This part grips a smooth 8 mm steel rod and drives it forward at each squeeze of a sealant gun's trigger, then slides back along it for the next.

- A 5.9 mm cross pin pushes it from behind, 20.3 mm below the rod's axis at rest. The pin moves 7.6 mm forward and rises to 19 mm below the axis on the way.
- The pin sits in a slot about 8 mm wide at its narrowest, and the part must reach down into it.
- A return spring, 10.9 mm outside, bears on its front face around the rod.
- A sleeve of 10.92 mm outside diameter pushes on its rear face to free it.
- It must grip by itself from a friction of 0.12 at the working thrust of 1,700 N, and carry 3,000 N at times.
- Above the rod's axis there is 16 mm of room.
- Needed: 50,000 a year.

Pushing a collar off-centre cocks it on the rod, and it locks when friction exceeds the biting length over twice the offset. I bore the hole 8.2 mm but leave only a 3.5 mm land to bite, relieved to 8.7 mm on both sides: 3.5/(2 × 19) = 0.09, or by estimate 0.11 at 1,700 N. A hole biting over the full 9 mm would need 0.24 and slip.

The edges press the rod with several times the thrust, so the part must be hard. One outline with few levels suits pressed and sintered steel, hardened and tempered, which needs little machining at this volume.

The collar is 21 mm across and 9 mm thick. Square shoulders lead through rounded corners into a tail 7 mm wide, which clears the slot and ends 22.5 mm from the axis, about 2 mm beyond the pin's centre line. A 12 mm recess, 1 mm deep, centres the spring. I estimate a peak of 820 MPa at 3,000 N against a strength of about 1,050 MPa, to be tested.

The part in CadQuery (millimetres):

```python
"""Catch plate."""

import cadquery as cq

CATCH_T, CATCH_D, TAIL_W, TAIL_L = 9, 21, 7, 22.5
CATCH_SIDE = [(0, CATCH_D / 2), (7, CATCH_D / 2, 4), (8, TAIL_W / 2, 3.5), (TAIL_L, TAIL_W / 2, 1.5)]
CATCH_HOLE, CATCH_LAND, CATCH_RELIEF, LAND_Z = 8.2, 3.5, 8.7, 5
CATCH_SEAT, SEAT_Z = 12, CATCH_T - 1
SEAT_R = 0.5


def catch_body():
    """A collar with square shoulders, and its tail along x."""
    side = [c[:2] for c in CATCH_SIDE]
    body = (
        cq.Workplane("XY")
        .polyline(side + [(x, -y) for x, y in side[::-1]])
        .threePointArc((-CATCH_D / 2, 0), side[0])
        .close()
        .extrude(CATCH_T)
    )
    for x, y, r in CATCH_SIDE[1:]:
        corners = cq.selectors.BoxSelector((x - 0.1, -y - 0.1, 0), (x + 0.1, y + 0.1, CATCH_T))
        body = body.edges("|Z").edges(corners).fillet(r)
    return body.cut(cq.Workplane("XY").circle(CATCH_HOLE / 2).extrude(CATCH_T))


def catch_seat(top):
    """The recess for the catch spring, and the relief ahead of the land."""
    r, land = CATCH_RELIEF / 2, LAND_Z + CATCH_LAND / 2
    return (
        cq.Workplane("XZ")
        .moveTo(0, land)
        .lineTo(r, land)
        .lineTo(r + 0.15, SEAT_Z)
        .lineTo(CATCH_SEAT / 2 - SEAT_R, SEAT_Z)
        .tangentArcPoint((CATCH_SEAT / 2, SEAT_Z + SEAT_R), relative=False)
        .lineTo(CATCH_SEAT / 2, top)
        .lineTo(0, top)
        .close()
        .revolve(360, (0, 0), (0, 1))
    )


def catch_relief(bottom):
    """The relief behind the land."""
    land = LAND_Z - CATCH_LAND / 2
    return cq.Workplane("XY", origin=(0, 0, bottom)).circle(CATCH_RELIEF / 2).extrude(land - bottom)


plate = catch_body().cut(catch_seat(CATCH_T)).cut(catch_relief(0))

result = plate
```
